Cables for a moving carriage lie in a sheet steel trough along a concrete floor. Five supports hold the trough up, and one of them also anchors the fixed end of the cable chain.

Requirements:
- Trough: 220 mm wide outside, 252 mm over the lips at its top, floor 2 mm thick, underside 48 mm above the concrete.
- Chain end: two M6 screws, 140 mm apart across the trough and centred on it, come down through the trough's floor. The underside cannot be reached afterwards.
- Pull of the chain: up to 300 N along the trough, 90 mm above the concrete.
- One support takes an M6 earth terminal, 12 mm across, which must stay reachable beside the trough. All five should be alike.
- Surroundings: paint mist, water on the floor.
- Quantity: 500 a year.

A hat of bent sheet gives a flat top for the trough and two feet for the floor in one piece, without welding. It is laser cut from 6 mm S235 and bent four times.

The top is 48 mm high and 230 mm wide over its bends, of which 206 mm lie flat under the trough. The feet run out to 356 mm, so their 12 mm holes for M10 anchors, 310 mm apart, stay clear of the trough. The stand is 80 mm long. The chain's 300 N acts 90 mm up and tips it about the edge of its feet: 300 × 90 / 40 = 675 N, shared by two anchors.

As nobody can hold a nut under the top, the two chain holes are tapped M6. The 6 mm sheet gives six full turns. A third M6 thread in one foot takes the earth terminal, 26 mm to the side of the anchor. Every stand has all the threads, so there is only one part to stock.

The part in OpenSCAD (millimetres):

```openscad
// Trough stand.

$fn = 96;
eps = 0.01;

trough_z = 48;

// bent sheet: inside radius, and the corners of its middle line
strip_thick = 6;
strip_radius = 6;
strip_width = 80;
strip_path = [[-178, 3], [-112, 3], [-112, 45], [112, 45], [112, 3], [178, 3]];

trough_anchor_x = 155;
anchor_d = 12;

// cap screws
trough_bolt_m = 6;
trough_bolt_points = [[-70, 0], [70, 0]];
trough_earth = [-150, -26];
earth_bolt_m = 6;

// Everything below the strip's middle line, run on past its ends.
module below_path(margin = 50) {
    first = strip_path[0];
    last = strip_path[len(strip_path) - 1];
    polygon(concat(
        [[first.x - margin, first.y - margin], [first.x - margin, first.y]],
        strip_path,
        [[last.x + margin, last.y], [last.x + margin, last.y - margin]]
    ));
}

// Rounds the outer corners to one radius and the inner corners to another.
module rounded(outer, inner) {
    offset(r = -inner) offset(delta = inner)
        offset(r = outer) offset(delta = -outer)
            children();
}

// The end view of a bent strip.
module strip_section() {
    start = strip_path[0].x;
    end = strip_path[len(strip_path) - 1].x;
    outside_radius = strip_radius + strip_thick;

    intersection() {
        difference() {
            rounded(outside_radius, strip_radius)
                offset(delta = strip_thick / 2) below_path();
            rounded(strip_radius, outside_radius)
                offset(delta = -strip_thick / 2) below_path();
        }
        translate([start, -1])
            square([end - start, trough_z + 2]);
    }
}

// A hole through the sheet whose top face is at z.
module sheet_hole(d, point, z) {
    translate([point.x, point.y, z - strip_thick - eps])
        cylinder(d = d, h = strip_thick + 2 * eps);
}

difference() {
    rotate([90, 0, 0])
        linear_extrude(strip_width, center = true)
            strip_section();

    // Tapped holes
    for (p = trough_bolt_points)
        sheet_hole(trough_bolt_m, p, trough_z);
    sheet_hole(earth_bolt_m, trough_earth, strip_thick);

    // Anchor holes
    for (x = [-trough_anchor_x, trough_anchor_x])
        sheet_hole(anchor_d, [x, 0], strip_thick);
}
```
